Lead condensate by gravity from the floor of a centrifuge's cold bowl, which can reach -11 °C, to a tray below. The bowl's floor is 1.5 mm thick, its upper face is 122 mm above the bench, and its hole is 8.1 mm across; a PVC collar with an 8.2 mm bore sits directly under it. Straight below, the way passes a close hole in the foam and 12 mm holes in two steel plates and the plinth, then ends over a tray whose rim is 8.5 mm above the bench and which slides out sideways. The room is at about 23 °C, and 4,000 machines are built a year.

A straight length of standard 8 x 1 mm PVC tube, sawn to 112 mm, is enough. It has no bend or trap in which water could stand.

Its upper end is level with the bowl's floor, since a raised end would dam the water. The lower end stops 10 mm above the bench, 1.5 mm over the tray's rim, so the tray slides out beneath it. The 6 mm bore is wide enough for drops: surface tension, pulling at both ends of a plug, holds back at most 8 x 0.072 / (9,810 x 0.006) = 10 mm of water, and a longer plug runs out.

PVC can be cemented to the collar and does not corrode. It also conducts little heat. A copper tube of this size would carry 390 x 22 x 10⁻⁶ x 34 / 0.112 = 2.6 W into the cold bowl, while PVC carries about a thousandth of a watt.

CAD program (OpenSCAD, mm):

```openscad
// Drain pipe, upright. The origin is at its lower end, 10 mm above the bench.

$fn = 96;

bowl_floor = 122;

outer = 8;
bore = 6;
length = bowl_floor - 10;
eps = 0.01;

difference() {
    cylinder(d = outer, h = length);
    translate([0, 0, -eps])
        cylinder(d = bore, h = length + 2 * eps);
}
```
